In a nine-piston pump, a retainer plate keeps the slippers on the tilted swashplate while they are drawn round at 3,000 rpm. Measure from the centre of tilt. The slippers have 20 mm soles whose upper faces lie 7.5 mm toward the swashplate, and 13.5 mm necks above them. Seen square to the swashplate, the necks' centres move between 30 and 31.5 mm from the middle, and each also runs up to 0.75 mm ahead of or behind its even spacing. A ball guide of 20 mm radius, centred on the datum, presses the plate toward the soles with 450 N. Slippers are already fixed to their 14.5 mm pistons, which must go through the plate tail first. Fixed posts begin 45 mm from the middle. Build quantity is 3,000 a year, running in oil.

Each slipper needs room to wander, yet its sole must never slip through. I put nine 16.5 mm holes on a 30.7 mm radius, the middle of the necks' path. That gives 1.5 mm of play round each neck against about 0.75 mm of wander, and with the plate turned midway in its play the soles overlap by at least about 1 mm. Only the necks stop the plate from turning further, though: where one touches its hole, its sole overlaps by just 0.25 mm on one side and 3.25 mm on the other, which still can't slip through. The pistons pass through with 2 mm to spare.

The outside is 84 mm, 3 mm clear of the posts. It leaves about 3 mm of metal both outside and inside the holes, with 4.5 mm between them.

42CrMo4 plate is cut to outline, the holes are reamed, and a spherical seat of 20 mm radius is turned in the middle. The seat lets the plate tilt on the ball guide while being pushed. After nitriding, both faces and the seat are ground. At 2.8 mm thick the plate is flat on both sides.

CAD program (FreeCAD, mm):

```python
"""Retainer plate."""

import math

import FreeCAD as App
import Part
from FreeCAD import Vector


def polar(radius, angle):
    return radius * math.cos(math.radians(angle)), radius * math.sin(math.radians(angle))


PISTONS = 9
SOLE = 11
SOLE_T = 3.5
RETAINER_D, RETAINER_T, RETAINER_HOLE, RETAINER_R = 84, 2.8, 16.5, 30.7
GUIDE_R = 20
ANGLES = [90 + k * 360 / PISTONS for k in range(PISTONS)]


def round_bar(d, z0, z1):
    return Part.makeCylinder(d / 2, z1 - z0, Vector(0, 0, z0))


def holes(mouths, along, d, depth):
    """Holes along one way."""
    return [Part.makeCylinder(d / 2, depth, mouth, along) for mouth in mouths]


retainer = round_bar(RETAINER_D, SOLE_T - SOLE, SOLE_T - SOLE + RETAINER_T)
retainer = retainer.cut(Part.makeSphere(GUIDE_R))
mouths = [Vector(*polar(RETAINER_R, a), 0) for a in ANGLES]
retainer = retainer.cut(holes(mouths, Vector(0, 0, -1), RETAINER_HOLE, SOLE))

result = retainer
Part.show(result)
```
